This lever carries a drive wheel behind its pivot and a castor ahead of it, under one side of a 114 kg outdoor robot. 120 a year.

Datum: pivot axis, x forward, z up.
- Pivot: 16 mm pin in two flanged bushes, 18 mm outside, flanges 1 mm. The fork is 41 mm wide inside, from x = −26 to 17; allow about 1 mm end play.
- Wheel axle, crosswise: x = −65, z = −4; 20 mm round with flats 16 mm apart, top and bottom. A clamp 38 mm wide holds it from below with four M6 at 32 × 22.
- Castor: plate 77 across by 67 along, top at z = 21, swivel at x = 85, four M8 at 61.5 across by 51.5 along.
- A damper presses down at x = 55, height adjustable.
- Rubber stops, 18 mm across, at x = −65 and 85, faces at z = 49. Travel: at least 8° nose up, 10° down.
- Base plate top: z = −21.

Loads: 560 N on the wheel, 75 mm to the side, or on the castor, 20 mm beyond its swivel; 30 N m axle torque.

One stiff piece has to hold three axes true to one another, and 120 a year pays for no die. I mill it from 6061-T6 bar, underside first, then face the top. The pivot is drilled and reamed across in a jig.

The tail is 38 mm wide: with two 1 mm flanges it leaves 1 mm of end play in the 41 mm fork. The nose widens to 78 mm to seat the castor plate.

The flat top at z = 35 serves damper and stops alike. It leaves 14 mm to the stops, which gives 8.3° nose up and 10.3° down. Above the castor that leaves 14 mm of metal. At the step, 560 N × 64 mm on a section 61 mm wide gives 18 MPa.

A 3 mm deep groove under the tail takes the axle's upper flat, so that the axle cannot turn once the clamp is tight. Below the pivot a boss reaches z = −16: 7 mm of wall round the bush, and 5 mm clear of the base plate when level, 2 mm at full travel.

The model, in CadQuery:

```python
"""Rocker. x runs forward from the pivot, whose axis is y. The axle is clamped under its tail, the castor is screwed under its nose."""

import cadquery as cq

PITCH = {3: 0.5, 4: 0.7, 5: 0.8, 6: 1, 8: 1.25}
CORE = {3: 2.5, 4: 3.3, 5: 4.2, 6: 5, 8: 6.8}  # tap drills
LEAD_IN = 0.5
CASTOR_H = 125
CASTOR_PLATE = (77, 67)
CASTOR_HOLES = (61.5, 51.5)
TYRE_D = 200
AXLE_Y, AXLE_Z = 60, TYRE_D / 2
ROCKER_Y = 125
ROCKER_Z = 104
SWIVEL_Y = 210
TAIL, NOSE = AXLE_Y - ROCKER_Y, SWIVEL_Y - ROCKER_Y
TAIL_W, NOSE_W, ROCKER_R, BLEND_R = 38, 78, 4, 12
ROCKER_PLAN = [(TAIL - 28, TAIL_W), (30, TAIL_W), (49, NOSE_W), (NOSE + CASTOR_PLATE[1] / 2, NOSE_W)]  # along it from the pivot, width
ROCKER_TOP, ROCKER_BOSS, ROCKER_STEP = 35, (32, 16), 41  # the boss under the pivot: length and depth; where the castor's seat begins
BUSH_D = 18
GROOVE_W, GROOVE_DEPTH = 20.1, 3
CLAMP_SCREWS = (32, 22)
CLAMP_THREAD = 14
AXLE_AF = 16
ROCKER_UNDER, ROCKER_SEAT = AXLE_Z + AXLE_AF / 2 - GROOVE_DEPTH - ROCKER_Z, CASTOR_H - ROCKER_Z


def tap_hole(points, size, depth):
    """A blind thread at the points, with its drilled run-out."""
    thread = points.circle(size / 2).extrude(depth, combine=False)
    core = points.circle(CORE[size] / 2).extrude(depth + 2 * PITCH[size], combine=False)
    return thread.union(core)


def rocker_plan():
    side = [(x, -width / 2) for x, width in ROCKER_PLAN]
    return (
        cq.Sketch()
        .polygon([*side, *[(x, -y) for x, y in side[::-1]], side[0]])
        .vertices("not (<X or >X)")
        .fillet(BLEND_R)
        .reset()
        .vertices("<X or >X")
        .fillet(ROCKER_R)
        .reset()
    )


plan, (boss, depth), length = rocker_plan(), ROCKER_BOSS, ROCKER_PLAN[-1][0]
profile = (
    cq.Workplane("XZ")
    .polyline([
        (-length, ROCKER_UNDER),
        (-boss / 2, ROCKER_UNDER),
        (-boss / 2, -depth),
        (boss / 2, -depth),
        (boss / 2, ROCKER_UNDER),
        (ROCKER_STEP, ROCKER_UNDER),
        (ROCKER_STEP, ROCKER_SEAT),
        (length, ROCKER_SEAT),
        (length, ROCKER_TOP),
        (-length, ROCKER_TOP),
    ])
    .close()
    .extrude(NOSE_W, both=True)
)
rocker = (
    cq.Workplane("XY", origin=(0, 0, -depth))
    .placeSketch(plan)
    .extrude(depth + ROCKER_TOP)
    .intersect(profile)
)

under = cq.Workplane("XY", origin=(TAIL, 0, ROCKER_UNDER))
rocker = rocker.cut(under.box(GROOVE_W, TAIL_W, GROOVE_DEPTH, centered=(True, True, False), combine=False))

for plane, y in (("XZ", -TAIL_W / 2), ("ZX", TAIL_W / 2)):
    rocker = (
        rocker.copyWorkplane(cq.Workplane(plane, origin=(0, y, 0)))
        .pushPoints([(0, 0)])
        .cskHole(BUSH_D, BUSH_D + 2 * LEAD_IN, 90, depth=TAIL_W)
    )

clamp_screws = cq.Workplane("XY", origin=(TAIL, 0, ROCKER_UNDER)).rarray(*CLAMP_SCREWS, 2, 2)
rocker = rocker.cut(tap_hole(clamp_screws, 6, CLAMP_THREAD))

rocker = (
    rocker.copyWorkplane(cq.Workplane("XY", origin=(NOSE, 0, ROCKER_TOP)))
    .rarray(*CASTOR_HOLES[::-1], 2, 2)
    .hole(8)
)

result = rocker
```
